One of a robot's wrist motors has to stand 45 mm off the gearbox wall, face to face. Design the piece between them.

The motor is 110 mm square and weighs 6 kg. It has a 95 mm pilot, 3.5 high, an O-ring of 100 mm inside diameter in its face, and four M8 screws on a 130 mm circle, on the diagonals. The wall has a 95 mm bore, 5 deep, and four M8 threads on the same circle, but no seal of its own. The motor goes in with a 70 mm pinion already on its shaft.

Torque reaches 11 N m. Grease stands behind the wall and must not get out. The next motor's side is 71 mm from this motor's axis. The two pilots must be in line, since the pinion meshes inside. 300 robots a year, one piece in each.

The shape is a plain block with a hole, so it is milled from 6061-T6: 116 square, 45 long, corners rounded by 12. That covers the motor's flange and stays 13 off the next motor. A casting would need the same faces and bores machined anyway.

One end repeats the wall's 95 seat for the motor, and the other repeats the motor's 95 pilot for the wall. Both ends are cut true to one another, so the pinion keeps its centre distance.

The way through is 78 wide, which passes the 70 pinion with 4 to spare all round. The four holes are plain, 9 across: long M8 screws clamp motor, adapter and wall together, and the block needs no threads.

The motor brings its own O-ring. The wall has none, so the groove for a second one, 100 inside, is cut in the adapter's face.

The model, in build123d:

```python
"""Motor adapter."""

import math
from typing import NamedTuple
from build123d import *

LEAD_IN = 0.8  # chamfer at the mouth of a seat
EDGE = 0.5  # chamfer on turned ends and shoulders
SLIP = 0.04  # off the diameter of a pilot or a shaft in its hub
REAMED = 0.25  # what the reamer takes off a dowel hole's diameter
PITCH = {3: 0.5, 4: 0.7, 5: 0.8, 6: 1, 8: 1.25, 10: 1.5, 12: 1.75, 16: 2}
CLEARANCE = {3: 3.4, 4: 4.5, 5: 5.5, 6: 6.6, 8: 9, 10: 11, 12: 13.5, 16: 17.5}
COUNTERBORE = {4: 8, 5: 9.5, 6: 11, 8: 14.5, 10: 17.5, 12: 20, 16: 26}
CLINCH = {4: (5.4, 7.9), 5: (6.4, 8.7)}
CORD, CORD_GROOVE, CORD_DEPTH = 2, 2.8, 1.55  # O-rings and their grooves
CENTRE = ((0, 0),)
ON, UNDER = (Align.CENTER, Align.CENTER, Align.MIN), (Align.CENTER, Align.CENTER, Align.MAX)


def tap_drill(d):
    return round(d - PITCH[d] + 0.01, 1)


def polar(r, angle, x=0, y=0):
    return x + r * math.cos(math.radians(angle)), y + r * math.sin(math.radians(angle))


def circle(d, count, first=0, x=0, y=0):
    """Evenly spaced places on a pitch circle."""
    return tuple(polar(d / 2, first + k * 360 / count, x, y) for k in range(count))


def rectangle(x0, x1, y0, y1):
    return (x0, y0), (x1, y0), (x1, y1), (x0, y1)


def flipped(plane):
    return Plane(plane.origin, plane.x_dir, -plane.z_dir)


def steps(z, *lands, edge=EDGE, inside=False):
    """The profile of a shaft or bore from z upward, one (diameter, z at its end) a land, with its outer corners chamfered."""
    way, points = -1 if inside else 1, []
    for k, (d, end) in enumerate(lands):
        for at, other, inward in ((z, k - 1, 1), (end, k + 1, -1)):
            rise = (d - lands[other][0]) * way / 2 if 0 <= other < len(lands) else math.inf
            c = 0 if rise <= 0.2 else rise if rise < edge + 0.1 else edge
            points += [(d - 2 * c * way, at), (d, at + c * inward)][::inward] if c else [(d, at)]
        z = end
    return [p for p, q in zip(points, [None, *points]) if p != q]


class Cut(NamedTuple):
    """Machined features on a plane whose normal points out of the metal.
    face: a disc d across, flat: the outline at with corner radius d, both depth above the plane.
    seat, sink, hole, tap, dowel, ring, and blind and reamed, which end in the drill's point: depth below it. inner: what is open before."""
    kind: str
    plane: Plane
    d: float
    depth: float
    at: tuple = CENTRE
    inner: float = 0
    through: bool = False

    @property
    def drilled(self):
        return self.depth + (0 if self.through else 3 * PITCH[self.d] if self.kind == "tap" else self.kind == "dowel")

    def places(self, rise=0):
        return [self.plane.location * Pos(x, y, rise) for x, y in self.at]


class Bolts(NamedTuple):
    """Screws in the product's frame: their tapped holes open on the plane, and their heads bear grip above it."""
    plane: Plane
    at: tuple
    d: int
    length: int
    grip: float
    sunk: float = 0
    head: str = "ISO4762"

    def seen_from(self, place, rise=0):
        return Plane(place.inverse() * self.plane.location).offset(rise)

    def tapped(self, place=Location(), through=0):
        depth = through or math.ceil(self.length - self.grip + 1.5 * PITCH[self.d] + 0.5)
        return Cut("tap", self.seen_from(place), self.d, depth, self.at, through=bool(through))

    def clear(self, place=Location()):
        return Cut("hole", self.seen_from(place, self.grip + self.sunk), CLEARANCE[self.d], self.grip + self.sunk, self.at, through=True)

    def sink(self, place=Location()):
        return Cut("sink", self.seen_from(place, self.grip + self.sunk), COUNTERBORE[self.d], self.sunk, self.at)

    def holes(self, place=Location()):
        return (self.clear(place), self.sink(place)) if self.sunk else (self.clear(place),)

    def clinched(self, sheet, place=Location()):
        """The holes for the clinch nuts in a sheet of that thickness."""
        return Cut("hole", self.seen_from(place), CLINCH[self.d][0], sheet, self.at, through=True)

    def nuts(self, sheet):
        return [self.plane.location * Pos(x, y, -sheet) * DOWN.location for x, y in self.at]

    def places(self):
        return [self.plane.location * Pos(x, y, self.grip) for x, y in self.at]


def on(place, z=0, down=False):
    """The plane across a frame's axis at z."""
    plane = Plane(place * Pos(0, 0, z))
    return flipped(plane) if down else plane


class Plug(NamedTuple):
    """A round plug with an angled outlet."""
    thread: int
    pitch: float
    body: int
    reach: int

    @property
    def rise(self):
        return self.body / 2 + 8


class Motor(NamedTuple):
    name: str
    grams: int
    size: int
    body: int
    length: int
    cap: int
    flange: int
    pilot: float
    bolt_circle: int
    bolt: int
    shaft: int
    shaft_length: int
    key_length: int
    end_screw: int
    pad: int
    o_ring: int
    plug: Plug

    @property
    def sockets(self):
        return (1, self.plug), (-1, ENCODER_PLUG)

    @property
    def socket_spacing(self):
        return (self.plug.body + ENCODER_PLUG.body) / 2 + 7

    @property
    def socket_z(self):
        return -(self.body + self.length) / 2

    @property
    def drum(self):
        """Of the rotor: diameter, from, to."""
        return self.size // 2, -0.6 * self.body, -self.flange - 8

    @property
    def brake(self):
        return 0.62 * self.size, 10 - self.body, -0.6 * self.body - 6

    @property
    def encoder(self):
        return self.cap - 24, 4 - self.length, self.socket_z + 8

    @property
    def key(self):
        return self.shaft, KEY_START, KEY_START + self.key_length

    @property
    def end_tap(self):
        return Cut("tap", Plane.XY.offset(self.shaft_length), self.end_screw, 3 * self.end_screw + 4)

    def socket(self, side):
        """The frame of the power (1) or encoder (-1) socket; its y points away from the shaft's end."""
        return Pos(side * self.socket_spacing / 2, self.pad, self.socket_z) * FAR.location

    def bolts(self, place, length, spacer=0):
        return Bolts(on(place, spacer, down=True), circle(self.bolt_circle, 4, 45), self.bolt, length, self.flange + spacer)


class Gear(NamedTuple):
    module: float
    teeth: int
    face: float

    @property
    def radius(self):
        return self.module * self.teeth / 2

    @property
    def tip(self):
        return self.module * (self.teeth + 2)

    @property
    def cone(self):
        """Of a mitre gear: from the apex to the large end."""
        return self.radius * math.sqrt(2)

    def corner(self, rise, small=False):
        """Of a mitre gear with its apex at the origin: (diameter, z) at rise modules above the pitch cone."""
        share, h = 1 - small * self.face / self.cone, rise * self.module / math.sqrt(2)
        return round(2 * share * (self.radius + h), 2), round(share * (h - self.radius), 2)


SHOULDER_X, SHOULDER_Z = 150, 585
LOWER_ARM = 870
ELBOW_RISE = 200
LEAN = 28.5
SHOULDER = Pos(SHOULDER_X, 0, SHOULDER_Z)
ARM = SHOULDER * Rot(0, -LEAN, 0)
ELBOW = ARM * Pos(0, 0, LOWER_ARM)
NEAR = Plane.XZ  # looks to -y, the lower arm's side
FAR = flipped(NEAR)
AHEAD = Plane.YZ  # looks along the forearm
DOWN = flipped(Plane.XY)
POWER_PLUG = Plug(23, 1, 28, 44)
ENCODER_PLUG = Plug(17, 1, 22, 38)
WRIST_MOTOR = Motor("AC servo motor 1.5 kW 400 V 4.8 N m, 5000 rpm at most, shaft oil seal, 24 V brake 8 N m, absolute encoder", 6000, 110, 106, 156, 84, 12, 95, 130, 8, 19, 55, 36, 6, 48, 100, POWER_PLUG)
MOTOR_PILOT = 3.5
KEY_START = 12
J4 = ELBOW * Pos(0, 0, ELBOW_RISE) * AHEAD.location
MOTOR_WALL_X = 105
ADAPTER_LENGTH = 45
ADAPTER_SIZE = 116
ADAPTER_CORNER = 12
GEAR_WAY_D = 78
ROLL_PINION = Gear(2, 23, 18)
ROLL_WHEEL = Gear(2, 61, 16)
MOTOR_CIRCLE = ROLL_PINION.radius + ROLL_WHEEL.radius
J4_MOTOR_AT, J5_MOTOR_AT, J6_MOTOR_AT = (polar(MOTOR_CIRCLE, angle) for angle in (60, -35, 180))
J6_MOTOR = J4 * Pos(*J6_MOTOR_AT, MOTOR_WALL_X - ADAPTER_LENGTH)
J6_MOTOR_BOLTS = WRIST_MOTOR.bolts(J6_MOTOR, 70, ADAPTER_LENGTH)
ADAPTER_SEAL = Cut("ring", Plane.XY.offset(ADAPTER_LENGTH), WRIST_MOTOR.o_ring, CORD_DEPTH)
ADAPTER_CUTS = dict(seal=ADAPTER_SEAL, pilot=Cut("seat", DOWN, WRIST_MOTOR.pilot, MOTOR_PILOT + 1.5, inner=GEAR_WAY_D), way=Cut("seat", DOWN.offset(-MOTOR_PILOT - 1.5), GEAR_WAY_D, ADAPTER_LENGTH - 1.5, through=True),
                    holes=Cut("hole", DOWN, CLEARANCE[8], ADAPTER_LENGTH, J6_MOTOR_BOLTS.at, through=True))


def outline(points, plane=Plane.XY, r=0):
    """A closed sketch through the points, its corners rounded by r."""
    with BuildSketch(plane) as sketch:
        Polygon(*points, align=None)
        if r:
            fillet(sketch.vertices(), r)
    return sketch.sketch


def prism(sketch, plane, height, taper=0, mode=Mode.ADD):
    """Extrudes a sketch that lies on the plane."""
    return extrude(sketch, abs(height), dir=plane.z_dir * math.copysign(1, height), taper=taper, mode=mode)


def block(x0, x1, y0, y1, z0, z1, r=0, taper=0, plane=Plane.XY, mode=Mode.ADD):
    """A rectangle at z0, extruded to z1."""
    return prism(outline(rectangle(x0, x1, y0, y1), plane.offset(z0), r), plane, z1 - z0, taper, mode)


def turn(profile, plane=Plane.XY, r=0, mode=Mode.ADD):
    """Revolves (diameter, z) points about the plane's normal; r rounds the corners that lie off the axis."""
    with BuildSketch(Plane(plane.origin, plane.x_dir, -plane.y_dir)) as sketch:
        Polygon(*[(d / 2, z) for d, z in profile], align=None)
        if r:
            fillet([v for v in sketch.vertices() if v.X > 0.01], r)
    return revolve(sketch.sketch, Axis(plane.origin, plane.z_dir), mode=mode)


def sleeve(outside, inside=None, plane=Plane.XY, mode=Mode.ADD):
    """A turned body between two profiles, both listed with rising z."""
    return turn(outside + (inside or [(0, outside[0][1]), (0, outside[-1][1])])[::-1], plane, mode=mode)


def cutter(cut):
    """The room that one feature of a cut leaves, about the origin."""
    r = cut.d
    with BuildPart() as room:
        if cut.kind == "face":
            Cylinder(r / 2, cut.depth + 1, align=ON)
        elif cut.kind == "ring":
            turn(rectangle(r + CORD - CORD_GROOVE, r + CORD + CORD_GROOVE, -cut.depth, 0))
        elif cut.kind == "seat":
            sleeve([(r, -cut.depth), (r, -LEAD_IN), (r + 2 * LEAD_IN, 0)])
        elif cut.kind in ("blind", "reamed"):
            turn([(0, -cut.depth - 0.3 * r), (r, -cut.depth), (r, 0), (0, 0)])
        elif cut.kind == "dowel" and not cut.through:
            drill = r - REAMED
            turn([(0, -cut.drilled - 0.3 * drill), *steps(-cut.drilled, (drill, -cut.depth), (r, 0), edge=0), (0, 0)])
        elif cut.kind == "tap" and not cut.through:
            sleeve(steps(-cut.drilled, (tap_drill(r), -cut.depth), (r, 0), edge=0))
        else:
            Cylinder(r / 2, cut.depth, align=UNDER)
    return room.part


def machine(*cuts):
    """Takes faces, seats and holes off the piece that is being built."""
    rooms = []
    for cut in cuts:
        if cut.kind == "flat":
            rooms.append(prism(outline(cut.at, cut.plane, cut.d), cut.plane, cut.depth + 1, mode=Mode.PRIVATE))
        else:
            room = cutter(cut)
            rooms += [place * room for place in cut.places()]
    if rooms:
        add(rooms, mode=Mode.SUBTRACT)


half = ADAPTER_SIZE / 2
with BuildPart() as part:
    block(-half, half, -half, half, 0, ADAPTER_LENGTH, ADAPTER_CORNER)
    sleeve([(WRIST_MOTOR.pilot - SLIP, 1), (WRIST_MOTOR.pilot - SLIP, ADAPTER_LENGTH + MOTOR_PILOT)])
    machine(*ADAPTER_CUTS.values())

result = part.part
```
